A tailless drone needs fins at its wing tips to keep it pointing ahead and to cut the loss round the tip. Design the left one.

It joins a curved tip piece, which arrives on an arc of 78 mm radius and ends at a slope of 43°. Datum: the leading edge of that end face.
- The face has a chord of 203 mm and is 15 thick.
- Two pegs of 3 mm, 4 long, stand out of it at 30 and 112 aft, 2.2 and 2.3 mm above the chord line.

From the face, the winglet may reach 40 mm further outboard and 70 mm up, so that the aircraft fits its shelter. At 25 m/s the side load is about 3.5 N. It gets knocked in handling, and sees rain and sun. Yearly need: 60.

The slope of 43° is not yet a fin, so the winglet carries on the 78 mm arc until it stands at 80°, then runs straight to its tip. It is 60 mm long along the curve, rises 53 mm and reaches about 27 mm out, inside the room allowed. The chord falls from 203 to 37 mm and sweeps back, which leaves little area at the tip to load the joint.

With 3.5 N to carry, weight matters more than strength: PA12, powder-printed with a 0.8 mm skin. Bare, it would turn brittle in the sun, so it is painted. It is hollow for 50 mm. The last 9 mm is solid, as are the trailing edge for 11 mm and the nose for a few millimetres; these are the places that get knocked.

A 0.9 mm rib closes the root and takes the epoxy. Its 62 x 7 mm slot is the powder's way out after printing, whichever way up the piece was printed. The front peg has a round 3.3 mm hole and the rear one a slot, which allows for unequal shrinkage.

The model, in CadQuery:

```python
"""Winglet left. x runs outboard, y aft, z up, from the aircraft's origin.
The brief's datum, the leading edge of the end face, lies at (638.9, 37.8, 79.4)."""

import math
import cadquery as cq

CHORD_Z = 60
TIP_X = 585
TIP = [  # stations along the bend
    (0, 5, 220, 70, 17.5, 8, 0.5, 8, 7),
    (26, 14, 230, 79, 14.5, 7, 0.5, 6, 7),
    (52, 32, 239, 94, 10.5, 5.5, 0.5, 3, 7),
    (80, 67, 248, 121, 6.5, 4, 0.5, 0, 7),
    (100, 110, 252, 155, 4.5, 3, 0.5, 0, 7),
    (112, 160, 251, 192, 3, 2.5, 0.5, 0, 7),
    (118, 206, 243, 222, 1.5, 1.5, 0.5, 0, 7),
]
TIP_R, TIP_CANT, WINGLET_S, WINGLET_ROOM_S = 78, 80, 58, 109
WASHOUT_PIVOT = 0.7  # share of the chord
SKIN = 0.8
TIP_NOSE, TIP_TAIL = 3, 11  # solid at the tip's leading and trailing edges
GAP = 0.3
PEG_D, PEG_L = 3, 4  # pegs that locate the bonded seams
PEG_FLOAT = 0.8  # each way, in a slot: two prints shrink unlike, so a seam has one round hole at most
WINGLET_PEGS = [(68, 1), (150, 2)]


def through(rows, s):
    """The row at station s, on curves that pass through the given rows and never overshoot them."""
    def slope(i, c):
        near = rows[max(i - 1, 0):i + 2]
        rates = [(b[c] - a[c]) / (b[0] - a[0]) for a, b in zip(near, near[1:])]
        return 2 * rates[0] * rates[-1] / (rates[0] + rates[-1]) if rates[0] * rates[-1] > 0 else 0

    k = max(i for i in range(len(rows) - 1) if i == 0 or rows[i][0] <= s)
    a, b = rows[k], rows[k + 1]
    h = b[0] - a[0]
    t = (s - a[0]) / h
    return [(1 + 2 * t) * (1 - t) ** 2 * a[c] + t * (1 - t) ** 2 * h * slope(k, c) + t * t * (3 - 2 * t) * b[c] + t * t * (t - 1) * h * slope(k + 1, c)
            for c in range(1, len(a))]


def ordinate(row, y, side):
    """The aerofoil's upper (1) or lower (-1) side: an ellipse up to the crest, a cubic behind it.
    The underside stays full and then rises, which gives a tailless wing the reflex that trims it"""
    nose, tail, crest, height, depth, edge, washout, _ = row
    peak = height if side > 0 else depth
    if y < crest:
        z = peak * math.sqrt(max(1 - ((crest - y) / (crest - nose)) ** 2, 0))
    else:
        v = (y - crest) / (tail - crest)
        z = peak - (peak - edge) * (1.5 * v ** 2 - 0.5 * v ** 3 if side > 0 else v ** 3)
    return side * z + washout * ((y - nose) / (tail - nose) - WASHOUT_PIVOT)


def section(rows, s):
    """The aerofoil at station s, in the YZ plane."""
    row = through(rows, s)
    nose, tail = row[:2]
    points = []
    for k in range(-16, 17):
        y = nose + (tail - nose) * (1 - math.cos(k / 16 * math.pi / 2))
        points.append(cq.Vector(0, y, ordinate(row, y, 1 if k > 0 else -1)))
    return cq.Wire.assembleEdges([
        cq.Edge.makeSpline(points, parameters=list(range(33))),
        cq.Edge.makeLine(points[-1], points[0]),
    ])


def on_bend(s):
    """The frame at station s of the wing tip, which curls up on an arc and ends straight."""
    angle = min(s / TIP_R, math.radians(TIP_CANT))
    return (cq.Location((TIP_X, 0, CHORD_Z + TIP_R))
            * cq.Location((0, 0, 0), (0, 1, 0), -math.degrees(angle))
            * cq.Location((s - angle * TIP_R, 0, -TIP_R)))


def tip_room(s):
    def inner(y, side):
        z = lambda ds, dy: ordinate(through(TIP, s + ds), y + dy, side)
        return cq.Vector(0, y, z(0, 0) - side * SKIN * math.hypot(1, z(0.5, 0) - z(-0.5, 0), z(0, 0.5) - z(0, -0.5)))

    (nose, tail, *_), sweep = through(TIP, s), through(TIP, s + 0.5)[0] - through(TIP, s - 0.5)[0]
    first, last = nose + TIP_NOSE * math.hypot(1, sweep), tail - TIP_TAIL
    ys = [first + (last - first) * (k / 10) ** 2 for k in range(11)]
    upper, lower = ([inner(y, side) for y in ys] for side in (1, -1))
    return cq.Wire.assembleEdges([
        cq.Edge.makeSpline(upper, parameters=list(range(11))),
        cq.Edge.makeLine(upper[-1], lower[-1]),
        cq.Edge.makeSpline(lower[::-1], parameters=list(range(11))),
        cq.Edge.makeLine(lower[0], upper[0]),
    ])


def tip_loft(start, end, inside=False):
    stations = [start + (end - start) * math.sin(k * math.pi / 30) / math.sin(0.4 * math.pi) for k in range(13)]
    wires = [(tip_room(s) if inside else section(TIP, s)).moved(on_bend(s)) for s in stations]
    return cq.Workplane(obj=cq.Solid.makeLoft(wires))


def peg_holes(seam, points):
    """A round hole for a seam's first peg, and for the other a slot that points at it."""
    datum, other = points
    angle = math.degrees(math.atan2(other[1] - datum[1], other[0] - datum[0]))
    start = seam.workplane(offset=-1)
    hole = start.pushPoints([datum]).circle((PEG_D + GAP) / 2).extrude(PEG_L + 1.5)
    slot = (
        start.pushPoints([other])
        .slot2D(2 * PEG_FLOAT + PEG_D + GAP, PEG_D + GAP, angle)
        .extrude(PEG_L + 1.5)
    )
    return hole, slot


def make_winglet_left():
    seam = cq.Workplane(cq.Plane(on_bend(WINGLET_S) * cq.Location(cq.Plane.named("YZ"))))
    vent = seam.pushPoints([(109, 1.5)]).slot2D(62, 7).extrude(2, both=True)  # lets the powder out
    hole, slot = peg_holes(seam, WINGLET_PEGS)
    return (
        tip_loft(WINGLET_S, TIP[-1][0])
        .cut(tip_loft(WINGLET_S + 0.9, WINGLET_ROOM_S, inside=True))
        .cut(vent)
        .cut(hole)
        .cut(slot)
    )


result = make_winglet_left()
```
